This part ties a palletizing robot to a concrete floor. Datum: the robot's turning axis, with x pointing away from the pedestal's tail.

- A pedestal of 10 mm plate is welded on top: round, 235 mm in radius, running out into a tail 374 wide that ends at x = -280.
- Twelve M12 screws on a 200 mm circle, high in the pedestal, are driven from below before the robot is set down.
- M16 resin anchors hold the part to the floor. Some drilled places may prove unusable.
- Overturning moment: up to 7.4 kN m, in any direction, with the arm stretched, lifting and turning.
- It must stay within 750 x 900 mm.
- Indoors, dusty. 120 a year.

The moment has to reach the anchors through flat steel, so this is one laser-cut S235 plate, 650 x 810 x 20, which welds readily to the pedestal.

Four 18 mm holes stand at ±250 and ±335. With the moment along the diagonal, 836 mm between anchors, one anchor pulls 7.4 / 0.836 = 8.9 kN, leaving the robot's weight out. It sits 183 mm outside the round wall. Over a width of about 200 mm, 20 mm plate then bends at roughly 120 MPa, well below yield.

Four more 18 mm holes are spare anchor places: two at x = 0, 335 to either side, and two at x = 260, 110 to either side.

The central opening is 260 mm. The heads of the M12 screws reach out to 109 mm from the axis, so a driver has 21 mm to spare all round.

All edges and holes come from one cut, with no machining.

The part in CadQuery (millimetres):

```python
"""Floor plate."""

import cadquery as cq

CLEAR = {3: 3.4, 4: 4.5, 5: 5.5, 6: 6.6, 8: 9, 10: 11, 12: 13.5, 16: 18}

FLOOR_PLATE = (650, 810, 20)
FLOOR_OPENING = 260  # the opening lets a driver reach the twelve M12 screws in the pedestal
ANCHOR_HOLES = [(-250, -335), (-250, 335), (250, -335), (250, 335)]
SPARE_ANCHOR_HOLES = [(0, -335), (0, 335), (260, -110), (260, 110)]


result = (
    cq.Workplane("XY")
    .box(*FLOOR_PLATE, centered=(True, True, False))
    .faces(">Z")
    .workplane(origin=(0, 0, 0))
    .hole(FLOOR_OPENING)
    .pushPoints(ANCHOR_HOLES + SPARE_ANCHOR_HOLES)
    .hole(CLEAR[16])
)
```
